- Fixed guide for a mower's height-adjustable cutter motor. Datum: the upright axis, and the floor's upper face as z = 0.
- Motor cup: slides 40 mm inside it. Barrel 72 mm, ridges to 77.2 mm. It must not turn; 4 mm wide keys at 0° and 180° reach a radius of 38.6 mm.
- Height sleeve: turns on this part at z = 54.4 on a ring of 78.7 to 84.8 mm. Its lug, 20° wide, reaches a radius of 46 mm just above that face. From 90° it must stop after 160° either way.
- Floor: hole of 118 mm; eight screw bosses at radius 70.5 mm, evenly spaced from 22.5°, tops at z = 1.5. A rubber bellows' lip, 1.4 mm thick with a 0.5 mm bead at radius 62 mm, must be clamped watertight.
- A 12.9 x 11 mm plug leaves at x = -20 on the +y side; its lead then travels from z = 8 to 48.
- 12 N weight, 0.3 N·m motor torque.
- 20,000 a year.

Everything here shares one axis, so I make a tube with a flange in a single moulding. Glass-filled PP is stiff enough to clamp the rubber and takes up no water that would tighten the bore.

The bore is 77.7 mm at the foot, a quarter of a millimetre clear of the cup's ridges on each side, and widens to 79 mm at the top for the core. The wall is 3 to 4 mm. Pairs of rails hold the two keys. At 0.3 N·m each key carries only 300 / (2 × 37.5) = 4 N. The rails have 0.15 mm of play at the foot and more towards the top, because the core draws upward.

The 3.4 mm flange sits on the bosses at z = 1.5. Lip and bead together measure 1.9 mm, so the bead is squeezed by a fifth, and eight screws keep that even. Four gussets join flange and tube.

Two small posts at 270° stand 8 mm above the sleeve's seat and catch its lug. The plug's slot is 16 mm wide and open at the top, so it needs no slide in the mould.

The model, in FreeCAD:

```python
"""Guide drum. z counts from the ground: the floor's upper face, the brief's z = 0, lies at FLOOR_TOP, 107.6."""

import math
import FreeCAD as App
import Part
from FreeCAD import Vector

LARGE = (3.9, 13, 3.1, 4.4)
TUB_WALL = 3.6
FLOOR_Z = 104
FLOOR_TOP = FLOOR_Z + TUB_WALL
LIFT = 20
CUP_R = 36
CUP_KEY = 4
LEAD_X = -20
LEAD_WINDOW = (16, 13)  # wide in cup and drum, high in the cup alone, for an 8-way Micro-Fit plug, 12.9 by 11 over its latch
THREAD_LEAD = 45
THREAD_H = 2.6
KNOB_TURN = 360 * LIFT / THREAD_LEAD
GUIDE_R = CUP_R + THREAD_H + 0.25
DRUM_FOOT = 98.5
DRUM_Z = FLOOR_TOP + 1.5
DRUM_TOP = 162
DRUM_FLANGE_R = 76
DRUM_SCREW_R = 70.5
DRUM_SCREWS = 8  # they hold floor and flange on the bellows' bead all round
SLEEVE_R = 42.4
ORIGIN = Vector(0, 0, 0)
UP = Vector(0, 0, 1)


def lean(height, draft):
    return abs(height) * math.tan(math.radians(draft))


def polar(radius, angle):
    return radius * math.cos(math.radians(angle)), radius * math.sin(math.radians(angle))


def outline(points, z):
    """A closed wire at height z, through (x, y)."""
    return Part.makePolygon([Vector(x, y, z) for x, y in points + points[:1]])


def upright(points, y=0):
    """A face square to the y axis, through (x, z)."""
    return Part.Face(Part.makePolygon([Vector(x, y, z) for x, z in points + points[:1]]))


def grown(points, by):
    """The counterclockwise outline moved outward."""
    out = []
    for before, here, after in zip(points[-1:] + points[:-1], points, points[1:] + points[:1]):
        a = Vector(here[0] - before[0], here[1] - before[1], 0).normalize()
        b = Vector(after[0] - here[0], after[1] - here[1], 0).normalize()
        shift = (a + b).cross(UP) * (by / (1 + a.dot(b)))
        out.append((here[0] + shift.x, here[1] + shift.y))
    return out


def oblong(x0, x1, y0, y1):
    return [(x0, y0), (x1, y0), (x1, y1), (x0, y1)]


def prism(points, start, end, draft):
    """The outline drawn upward; with draft it narrows from start to end."""
    top = grown(points, -lean(end - start, draft))
    return Part.makeLoft([outline(points, start), outline(top, end)], True, True)


def turned(profile, seam=0):
    """A body of revolution about the z axis, from (radius, z), with its seam at an angle."""
    return upright(profile).revolve(ORIGIN, UP, 360).rotated(ORIGIN, UP, seam)


def sector(first, last, start, end, draft=0, reach=70):
    """A wedge about the upright axis, between two angles."""
    return prism([(0, 0), polar(reach, first), polar(reach * 1.2, (first + last) / 2), polar(reach, last)], start, end, draft)


def circle_of(pcd, count, start=0):
    return [polar(pcd / 2, start + 360 * k / count) for k in range(count)]


def round_about(shape, count):
    return [shape.rotated(ORIGIN, UP, 360 * k / count) for k in range(count)]


def drum_holes():
    return circle_of(2 * DRUM_SCREW_R, DRUM_SCREWS, 180 / DRUM_SCREWS)


def stop_arc():
    """The angle that the sleeve's lug takes up, and that the drum's two posts span together."""
    return 180 - KNOB_TURN


def make_drum():
    """It guides the cup, carries the sleeve and clamps the bellows' lip; the motor's plug and lead pass through the slot."""
    flange_top, outer = DRUM_Z + 3.4, GUIDE_R + 3.7

    # the outer seam lies under a post, the bore's under a rail
    body = turned([(0, DRUM_FOOT), (outer - 0.4, DRUM_FOOT), (outer, DRUM_Z), (DRUM_FLANGE_R, DRUM_Z), (DRUM_FLANGE_R - 0.1, flange_top), (outer + 0.5, flange_top), (outer, DRUM_TOP), (0, DRUM_TOP)], 277.5)
    bore = turned([(0, DRUM_FOOT), (GUIDE_R, DRUM_FOOT), (GUIDE_R + 0.65, DRUM_TOP), (0, DRUM_TOP)], 5.4)
    body = body.cut(bore)

    rail = prism(oblong(CUP_R + 0.4, GUIDE_R + 2, CUP_KEY / 2 + 0.15, CUP_KEY / 2 + 3.2), DRUM_FOOT, DRUM_TOP, 0.55)
    rails = round_about(rail, 2) + round_about(rail.mirror(ORIGIN, Vector(0, 1, 0)), 2)

    gusset = upright([(outer - 1, flange_top - 1), (DRUM_FLANGE_R - 12, flange_top - 1), (DRUM_FLANGE_R - 12, flange_top + 1), (outer - 1, DRUM_TOP - 14)], -2).extrude(Vector(0, 4, 0))
    gusset = gusset.common(prism(oblong(0, 90, -1.3, 1.3), flange_top - 1, DRUM_TOP, 0.6))

    post = turned([(outer - 1, flange_top - 1), (outer + 4.4, flange_top - 1), (outer + 3.6, DRUM_TOP + 8), (SLEEVE_R + 0.8, DRUM_TOP + 8), (SLEEVE_R + 0.7, DRUM_TOP), (outer - 1, DRUM_TOP)])
    post = post.common(sector(270 + stop_arc() / 2 - 5.8, 270 + stop_arc() / 2 + 0.8, DRUM_Z, DRUM_TOP + 10, 0.6))
    posts = [post, post.mirror(ORIGIN, Vector(1, 0, 0))]

    drum = body.multiFuse(rails + round_about(gusset, 4) + posts).removeSplitter()

    for x, y in drum_holes():
        drum = drum.cut(Part.makeCylinder(LARGE[3] / 2, flange_top - DRUM_Z, Vector(x, y, DRUM_Z)))
    slot = prism(oblong(LEAD_X - LEAD_WINDOW[0] / 2, LEAD_X + LEAD_WINDOW[0] / 2, 15, 50), flange_top, DRUM_TOP, -0.6)
    return drum.cut(slot).removeSplitter()


result = make_drum()
Part.show(result)
```
